Design the last link of a robot hand's thumb. People see it closely, so it should read as a thumb, nail included.

Take the joint's 1.5 mm pin as datum, along x, with y toward the nail side and z toward the tip. The overall reach is 30 mm.

The neighbouring link is a fork, 11.8 mm wide inside, with bosses of 4.5 mm radius outside that. On the palm side its end is cut back from the pin by 35°; on the back it ends square at the pin. A 5 mm pad on its left ear stands 0.2 mm proud, and a bowed washer on the pin at the right ear, 3.8 mm across and 0.4 mm thick as squeezed, holds this link against the pad. The fork's motor lies at x 1.7 and carries a pinion of 4.6 mm diameter. The pinion turns a wheel, 9.2 mm across, whose back stands at x −2.1. A 3 mm bush on the pin backs the wheel from the left. The wheel's flat tail, 0.8 mm thick, 6.2 mm wide and 8.3 mm long, points to +z. It moves this link through a coil spring, 2 mm thick and 4.4 mm long, 6.2 mm from the pin, and may swing 9° before it must meet a stop. A clutch between wheel and tail slips at 70 mN m, so a harder push turns the joint until the links meet, at −17 or 91°.

The joint travels from −15 to 90°. The pad, 20 mm out, may be pushed with 10 N. Ten a year, dry rooms.

Everything mechanical sits within the first 10 mm; the rest is shape. One resin print gives both, and afterwards only the bores for pin and bush are drilled and reamed.

The root is a barrel of 4.2 mm radius, 11.4 mm wide between the fork's ears. The pinion comes close on the right, so the gear room ends at x 4.3, 2.6 mm from the motor's axis, and leaves a right lug 1.4 mm thick. The left lug runs on the bush.

The tail enters a slot whose walls are sloped, so that its side lands flat at 9° and the spring is never crushed. A channel across the slot holds the spring's ends.

The palm side of the root is cut back obliquely and its rim rounded by 3 mm, which lets the joint fold to 90°. The body swells to 16.8 mm at the pad and closes at 30 mm. The nail is a plate 12 mm wide, raised 0.5 mm, with a shallow crease round its root.

The part in CadQuery (millimetres):

```python
"""Thumb tip."""

import math
import cadquery as cq

PIN = 1.5
UNDER = 0.01  # bores are printed with stock and then machined; they are drawn with only this much of it
PLAY = 0.2  # between faces that pass each other
SKIN_MID = 1.0  # the widest line lies just behind the pivots
EAR_IN = 5.9
LUG_R = 4.2
LUG_OUT = EAR_IN - PLAY
THROAT_R = 4.6  # room round the pin in both links
WHEEL_BACK = 3.8
CROWN_OUT = 4.6
CROWN_H = 2.25
WHEEL_FILLET = 1.0
BUSH_D = 3.0
BOW_D = 3.8
BOW_T = 0.4
THRUST, THRUST_RING = 0.1, 5.4  # a side push that beats the washer moves the tongue this far, which is less than its room beside the wheel
TAIL_T, TAIL_HALF, TAIL_L, TAIL_SPRING, TAIL_SWING = 0.8, 3.1, 8.3, 6.2, 9
SPRING_D = 2.0
SPRING_L = 4.4
THUMB_TIP_SKIN = [(0.8, 7.4, -2.2, 7.6, (2.7, 3.0)), (4.5, 7.8, -4.2, 7.6, (2.7, 2.8)), (9.5, 8.2, -8.0, 7.6, (2.7, 2.4)), (15, 8.4, -8.4, 7.5, (2.8, 2.3)), (22, 8.0, -6.8, 7.3, (2.8, 2.2)),
                  (26, 6.6, -4.6, 6.7, (2.7, 2.2)), (28.8, 4.0, -2.2, 4.2, (2.4, 2.1)), (29.9, 1.4, -0.2, 1.8, (2.0, 2.0)), (30, 0.5, 0.4, 1.2, (2.0, 2.0))]
THUMB_NAIL = (12.0, 12.0, 27.2, 0.5)
END_MITRES = (35, 56)
BACK_MITRE = 17
MITRE_R = 3.0
BOSS_OUT = 9.0
BOSS_R = 4.5
TIP_SLIT = (1.0, 3.7, 3.6)  # behind the end joint's boss: width, y, and z from the pin
PINION_ROOM = 2.6  # the right lug stands so far from the motor's axis
END_MOTOR_X = 1.7


def sin(degrees):
    return math.sin(math.radians(degrees))


def cos(degrees):
    return math.cos(math.radians(degrees))


def slab(x0, x1, y0, y1, z0, z1):
    return cq.Workplane("XY").box(x1 - x0, y1 - y0, z1 - z0, centered=False).translate((x0, y0, z0))


def round_x(d, x0, x1, y=0.0, z=0.0):
    return cq.Workplane("YZ", origin=(x0, y, z)).circle(d / 2).extrude(x1 - x0)


def section(z, half, y0, y1, n_back, n_palm, mid):
    """A link's outline at height z: two superellipse halves that meet on its widest line."""
    edges = []
    for high, power in ((y1 - mid, n_back), (y0 - mid, n_palm)):
        turns = [k * math.pi / 200 for k in range(201)]
        fine = [cq.Vector(half * math.copysign(abs(math.cos(t)) ** (2 / power), math.cos(t)), mid + high * (math.sin(t) ** (2 / power) if 0 < k < 200 else 0), z) for k, t in enumerate(turns)]
        run = [0.0]
        for a, b in zip(fine, fine[1:]):
            run.append(run[-1] + (b - a).Length)
        points = [fine[0]]
        for k in range(1, 10):
            s = run[-1] * k / 10
            i = sum(r <= s for r in run) - 1
            points.append(fine[i] + (fine[i + 1] - fine[i]) * ((s - run[i]) / (run[i + 1] - run[i])))
        points.append(fine[-1])
        ways = [cq.Vector(0, sign * high, 0).normalized() * (run[-1] / 10) for sign in (1, -1)]
        edges.append(cq.Edge.makeSpline(points, tangents=ways, parameters=list(range(11)), scale=False))
    return cq.Wire.assembleEdges(edges)


def even(rows, count):
    """Rows at even steps, on curves that pass through the given ones and never overshoot them."""
    steps = [math.hypot(b[0] - a[0], max(abs(v - u) for u, v in zip(a[1:4], b[1:4]))) for a, b in zip(rows, rows[1:])]
    rates = [[(v - u) / h for u, v in zip(a, b)] for a, b, h in zip(rows, rows[1:], steps)]
    slopes = [rates[0], *([2 * p * q / (p + q) if p * q > 0 else 0 for p, q in zip(a, b)] for a, b in zip(rates, rates[1:])), rates[-1]]
    for i in range(count):
        s, k = i * sum(steps) / (count - 1), 0
        while k < len(steps) - 1 and s > steps[k]:
            s, k = s - steps[k], k + 1
        t, h = s / steps[k], steps[k]
        yield [(1 + 2 * t) * (1 - t) ** 2 * a + t * (1 - t) ** 2 * h * p + t * t * (3 - 2 * t) * b + t * t * (t - 1) * h * q for a, b, p, q in zip(rows[k], rows[k + 1], slopes[k], slopes[k + 1])]


def skin(rows, mid=SKIN_MID, lift=0.0, count=20):
    """The smooth outer body of a link; lift moves it toward the back."""
    flat = [(z, half, y0 + lift, y1 + lift, *n, mid + lift) for z, half, y0, y1, n in rows]
    return cq.Solid.makeLoft([section(*row) for row in even(flat, count)])


def cut_tongue(link, motor_x, right_lug):
    """Room for the gears between a tongue's lugs, slot for the wheel's tail, spring channel, the washer's recess, and the bores that run on bush and pin."""
    back = motor_x - WHEEL_BACK
    link = link.cut(round_x(2 * THROAT_R, back - PLAY, right_lug))
    link = link.cut(round_x(2 * (CROWN_OUT + PLAY), back - PLAY, back + CROWN_H + 0.3))

    def stop(z):
        return (TAIL_HALF + z * sin(TAIL_SWING)) / cos(TAIL_SWING)  # the tail's side lands flat on the slot's wall before the spring closes

    knee, end = CROWN_OUT + WHEEL_FILLET, TAIL_L + 0.7
    wall = [(stop(knee), 0), (stop(knee), knee), (stop(end), end)]
    slot = (
        cq.Workplane("YZ", origin=(back - PLAY, 0, 0))
        .polyline(wall + [(-y, z) for y, z in wall[::-1]])
        .close()
        .extrude(TAIL_T + 2 * PLAY)
    )
    link = link.cut(slot)
    middle = back + TAIL_T / 2
    link = link.cut(slab(middle - SPRING_D / 2 - 0.1, middle + SPRING_D / 2 + 0.1, -SPRING_L / 2, SPRING_L / 2, -2 * LUG_R, TAIL_SPRING + SPRING_D / 2 + 0.3))
    link = link.union(round_x(THRUST_RING, LUG_OUT, EAR_IN - THRUST))
    link = link.cut(round_x(BOW_D + 1.5 * PLAY, EAR_IN - BOW_T, EAR_IN))

    # the bush's bore, with a lead-in chamfer at its mouth
    r = (BUSH_D - UNDER) / 2
    bore = (
        cq.Workplane("XY")
        .polyline([(-LUG_OUT, 0), (-LUG_OUT, r + PLAY), (-LUG_OUT + PLAY, r), (0, r), (0, 0)])
        .close()
        .revolve(360, (0, 0, 0), (1, 0, 0))
    )
    return link.cut(bore).cut(round_x(PIN - UNDER, 0, EAR_IN))


def add_nail(link, rows, nail, mid):
    """A raised plate on the back."""
    width, root, edge, height = nail
    half, r = width / 2, width * 0.3
    plate = (
        cq.Workplane("XZ", origin=(0, 12, 0))
        .moveTo(-half, root + half)
        .threePointArc((0, root), (half, root + half))
        .lineTo(half, edge - r)
        .tangentArcPoint((half - r, edge), relative=False)
        .lineTo(r - half, edge)
        .tangentArcPoint((-half, edge - r), relative=False)
        .close()
        .extrude(12 - mid - 1.5)
    )
    raised = skin([(z + height * 2, *rest) for z, *rest in rows], mid, lift=height, count=14)
    return link.union(plate.intersect(cq.Workplane(obj=raised)))


def cut_mitre(link, angle):
    """Cuts the palm side of a thumb link's end back to a plane turned about the pin, and rounds the rim."""
    plane = cq.Plane(origin=(0, 0, 0), xDir=(1, 0, 0), normal=(0, -sin(angle), cos(angle)))
    link = link.cut(cq.Workplane(plane).rect(80, 80).extrude(80))
    return link.faces(cq.selectors.ParallelDirSelector(plane.zDir)).edges("not %LINE").fillet(MITRE_R)


def add_thumb_tongue(link):
    """The near end of a thumb link, cut back on the back, with the barrel that fits between the bosses."""
    link = link.cut(slab(-12, 12, 0, 20, -20, 0).rotate((0, 0, 0), (1, 0, 0), BACK_MITRE))
    link = link.union(round_x(2 * LUG_R, -LUG_OUT, LUG_OUT))
    for s in (1, -1):
        link = link.cut(round_x(2 * (BOSS_R + PLAY), s * LUG_OUT, s * 12))
    return link


tip = cq.Workplane(obj=skin(THUMB_TIP_SKIN, count=24))
tip = cut_mitre(tip, 180 - END_MITRES[1])
tip = add_nail(tip, THUMB_TIP_SKIN, THUMB_NAIL, SKIN_MID)
tip = add_thumb_tongue(tip)
tip = cut_tongue(tip, END_MOTOR_X, END_MOTOR_X + PINION_ROOM)
d, y, z = TIP_SLIT
tip = tip.cut(round_x(d, LUG_OUT, BOSS_OUT, y, z))

result = tip
```
